- This peg ends the rotation of a robot's turning frame at just over 180° from either side, by meeting a lug on the fixed base.
- It hangs in a slot in the frame's underside: 57 mm along the travel, 28.4 mm across, 47 mm deep.
- A 12 mm shoulder screw crosses the slot 28 mm above its mouth. The pin must swing 25° each way on it, then lock against the slot's end.
- The lug's top is 36 mm below the mouth. Its flanks slope at about 25° from the vertical down to 57 mm below the mouth, and at about 38° under that.
- Room below the frame: 65 mm down, 40 mm across.
- Load: 19 kN at the lug without lasting damage. In a crash the pin should give way before the frame, and is then replaced.
- Dust and chips; 3,000 a year.

The pin has to be strong at 19 kN and soft beyond it, so I choose S355 bar, turned, cross-drilled and zinc plated, without hardening.

The slot sets the stem at 28 mm. When locked, the pin rests on the slot's lower edge. If it were 36 mm thick right to its end, its lower rim would then lie 59 mm below the mouth and meet the flatter foot of the lug first, about 50 mm further down the pin than the slot's edge. 19,000 × 50 / 2,155 mm³ = 441 MPa, well over the 345 MPa yield of S355 at this thickness, so such a pin could bend for good at 19 kN. I therefore turn the lowest 12 mm down to 32 mm diameter. Cutting them off won't do: when the frame brakes, the pin can swing 25° towards the lug, and the leading rim of so short a pin would then lie only 33 mm below the mouth, above the lug's top, where the pin could jam. At full length the thinner rim lies 45 mm below the mouth, and the lug pushes it back. Locked, the thinner end stays over 1 mm clear of the lug's foot, and the pin meets only the 25° flank, 38 mm from the slot's edge at most: 19,000 × 38 / 2,155 mm³ = 335 MPa, just under yield, with no real margin. The section then turns fully plastic at about 33 kN, so a crash bends the pin and takes up energy.

The stem ends 14 mm above the hinge. Tilted by 25°, its chamfered corner rises to 18.4 mm, and the slot's ceiling is at 19.

Below the frame the pin widens to 36 mm. That shoulder starts 14 mm under the mouth, so it stays clear of the frame at full tilt. The lower end reaches 60 mm below the mouth and overlaps the lug by 24 mm. The eye is 12.1 mm, free on the screw.

CAD program (FreeCAD, mm):

```python
"""Stop pin. The origin is on the hinge, 28 mm above the slot's mouth; z points up and x along the screw."""

import FreeCAD as App
import Part
from FreeCAD import Vector

X = Vector(1, 0, 0)
Z = Vector(0, 0, 1)

LEAD_IN = 0.5
PIN_D = 36
PIN_LENGTH = 88
PIN_STEM = 28
PIN_TIP = (32, 12)  # diameter and length of the thinner end, which clears the lug's foot when the pin is locked
PIN_SHOULDER = (12, 50)
PIN_EYE = PIN_SHOULDER[0] + 0.1


def turned(profile):
    """A body of revolution about z from corners (radius, z)."""
    points = [Vector(r, 0, z) for r, z in profile]
    face = Part.Face(Part.makePolygon(points + points[:1]))
    return face.revolve(Vector(0, 0, 0), Z, 360)


def stop_pin_profile():
    tip, body, stem = PIN_TIP[0] / 2, PIN_D / 2, PIN_STEM / 2
    shoulder = PIN_TIP[1] - PIN_LENGTH
    return [
        (0, -PIN_LENGTH),
        (tip - LEAD_IN, -PIN_LENGTH),
        (tip, -PIN_LENGTH + LEAD_IN),
        (tip, shoulder),
        (body - LEAD_IN, shoulder),
        (body, shoulder + LEAD_IN),
        (body, -42 - LEAD_IN),
        (body - LEAD_IN, -42),
        (stem, -42),
        (stem, 14 - LEAD_IN),
        (stem - LEAD_IN, 14),
        (0, 14),
    ]


pin = turned(stop_pin_profile())
eye = Part.makeCylinder(PIN_EYE / 2, PIN_STEM + 2, Vector(-PIN_STEM / 2 - 1, 0, 0), X)

result = pin.cut(eye)
Part.show(result)
```
